Job: join a horizontal rail to a leg that runs straight on past it, on the undercarriage of a spraying drone. Both are aluminium tubes of 18 mm outside diameter, and their axes meet at 90 degrees.

Datum is the crossing point. The rail's end stops 16 mm from the leg's axis. It has a 4.5 mm cross hole 9 mm from that end, square to both tubes. The leg has a 4.5 mm hole through the datum, in line with the rail.

The tubes are painted before assembly, 0.04 mm thick, with bare seats where the joint ends up. The part has to pass over the painted leg from its lower end.

A hard landing can bring up to 85 N m of bending from the rail. Spray and daily rinsing reach the joint. There are four in each aircraft, so 800 a year.

Both bores are 18.3 mm. That clears the painted tube, which measures 18.08, and leaves a 0.15 mm bond line on the bare seat. A 0.5 mm lead-in at one end of the sleeve and at the socket's mouth helps the tubes in.

The body is milled from 6061-T6, 24 mm across, and painted. Its sleeve grips 44 mm of leg. The socket runs from 16 to 46 mm off the leg's axis, so it holds 30 mm of rail and takes the bending over that length.

Taken as a 24 mm round over the bore, the socket has about 660 mm³ across the screw hole. If all 85 N m reached that section, the stress would be 130 MPa, against 240 at yield. Radii of 8.5 mm ease the corners between sleeve and socket.

One M4 screw crosses the rail. Another passes through the leg and threads into the metal before the socket's floor. They place the joint while the epoxy sets.

The part in build123d (millimetres):

```python
"""Leg tee. The screw that places it crosses the leg in the middle of the sleeve, and draws into the socket's floor."""

from build123d import *

UP = (Align.CENTER, Align.CENTER, Align.MIN)
DOWN = (Align.CENTER, Align.CENTER, Align.MAX)
CUT = Mode.SUBTRACT
M3, M4, M5, M6 = 3, 4, 5, 6
CLEAR = {M3: 3.4, M4: 4.5, M5: 5.5, M6: 6.6}
LEG_D = 18
TEE_W, TEE_L, TEE_R, TEE_CROTCH, TEE_BORE, TEE_LEAD_IN = 24, 44, 10, 8.5, LEG_D + 0.3, 0.5  # the bores slide over painted tube
LEG_SOCKET = (16, 46)
SOCKET_BOLT = 9  # from the floor


def tube_tee(floor, mouth):
    """Its sleeve lies along x and slides on with its -x end first; its socket points to +y."""
    with BuildPart() as tee:
        with BuildSketch() as outline:
            Rectangle(TEE_L, TEE_W)
            Rectangle(TEE_W, mouth, align=(Align.CENTER, Align.MIN))
            fillet(outline.vertices().group_by(Axis.Y)[1].sort_by(Axis.X)[1:3], TEE_CROTCH)
        extrude(amount=TEE_W / 2, both=True)
        flanks = tee.edges().filter_by(Plane.XY).filter_by_position(Axis.X, -TEE_L / 2, TEE_L / 2, (False, False))
        fillet(flanks.filter_by_position(Axis.Y, -TEE_W, mouth, (True, False)), TEE_R)
        with Locations(Location((-TEE_L / 2, 0, 0), (0, -90, 0))):
            CounterSinkHole(TEE_BORE / 2, TEE_BORE / 2 + TEE_LEAD_IN, counter_sink_angle=90)
        with Locations(Location((0, mouth, 0), (-90, 0, 0))):
            CounterSinkHole(TEE_BORE / 2, TEE_BORE / 2 + TEE_LEAD_IN, mouth - floor, 90)
        with Locations((0, floor + SOCKET_BOLT, 0)):
            Hole(CLEAR[M4] / 2)
    return tee.part


body = tube_tee(*LEG_SOCKET)
with BuildPart() as tee:
    add(body)
    with Locations(Location((0, 0, 0), (-90, 0, 0))):
        Cylinder(CLEAR[M4] / 2, TEE_W, align=DOWN, mode=CUT)
        Cylinder(M4 / 2, LEG_SOCKET[0], align=UP, mode=CUT)

result = tee.part
```
